A sliding chamber needs a piece along its top that spaces its walls and stops it in the right place. Datum: x right from the shaft's axis, y rearward from the middle of the frame's depth, z up from the table; chamber home.

- Stop: the edge of the frame's top plate, at x = 12.5, z = 126 to 128, over y = ±42.
- Four walls, 0.8 mm thick, at y = ±7.75 and ±23.25. Their upper corners rise from z = 126 to 128, start at x = 16.25 and run on past x = 19.5.
- Two end walls, 2 mm thick, with outer faces at y = ±42 and flat seats at z = 126 from x = 13.5 to 19.5.
- The curved shell begins at x = 20.3.
- A hand may push the chamber home with 20 N.
- It is fitted from above, after the walls. Five a year.

One narrow strip does both jobs. It is 2 mm clear acrylic, laser-cut, 7 mm wide from x = 12.5 to 19.5, level with the top plate that it meets edge to edge. It stays 0.8 mm short of the shell.

It is 84 mm long, so its ends rest on both end walls. The first millimetre, which touches the top plate, is 78.8 mm long. A 20 N push over that edge is 20 / (78.8 × 2) = 0.13 MPa, so the stop won't wear.

Four slots, 1.05 mm wide and 3.5 mm long, take the walls' corners with 0.25 mm to spare. They are open on the right, because the corners run on past the strip's edge; closed slots couldn't go over them. Half the width stays solid behind the slots and keeps the comb in one piece.

CAD program (OpenSCAD, mm):

```openscad
// Roof. A comb that spaces the walls, and stops the chamber against the top plate.
//
// x and y are as in place; the underside is drawn at z = 0, and lies at z = 126 in place.

$fn = 96;

PLATE_T = 2;
DISC_T = 1.5;
WALL_T = 0.8;
TAB_PLAY = 0.25;
DEPTH = 84;
UPRIGHT_W = 25;
SPACER_T = 2;  // turned within 0.02, so that the discs keep the pitch of the chamber's walls
SPACERS_A_GAP = 7;
DISCS = 5;
DISC_PITCH = DISC_T + SPACERS_A_GAP * SPACER_T;
SLIDE_PLAY = 0.6;  // outlasts two cut edges and a sheet's thickness
SHELL_W = DEPTH - 2 * PLATE_T;
GUIDED_W = SHELL_W - 2 * SLIDE_PLAY;
END_WALL_EDGE = UPRIGHT_W / 2 + 1;
ROOF_LEFT = UPRIGHT_W / 2;
ROOF_RIGHT = 19.5;
ROOF_SLOT_L = 3.5;
DISC_Y = [for (k = [0 : DISCS - 1]) (k - (DISCS - 1) / 2) * DISC_PITCH];
WALL_Y = [for (k = [0 : DISCS - 2]) DISC_Y[k] + DISC_PITCH / 2];
eps = 0.01;

// A rectangle from its four sides.
module box_between(x0, x1, y0, y1) {
    translate([x0, y0])
        square([x1 - x0, y1 - y0]);
}

module roof() {
    slot_w = WALL_T + TAB_PLAY;
    linear_extrude(height = PLATE_T)
        difference() {
            union() {
                box_between(ROOF_LEFT, ROOF_RIGHT, -GUIDED_W / 2, GUIDED_W / 2);
                box_between(END_WALL_EDGE, ROOF_RIGHT, -DEPTH / 2, DEPTH / 2);
            }
            for (y = WALL_Y)
                box_between(ROOF_RIGHT - ROOF_SLOT_L, ROOF_RIGHT + eps,
                            y - slot_w / 2, y + slot_w / 2);
        }
}

roof();
```
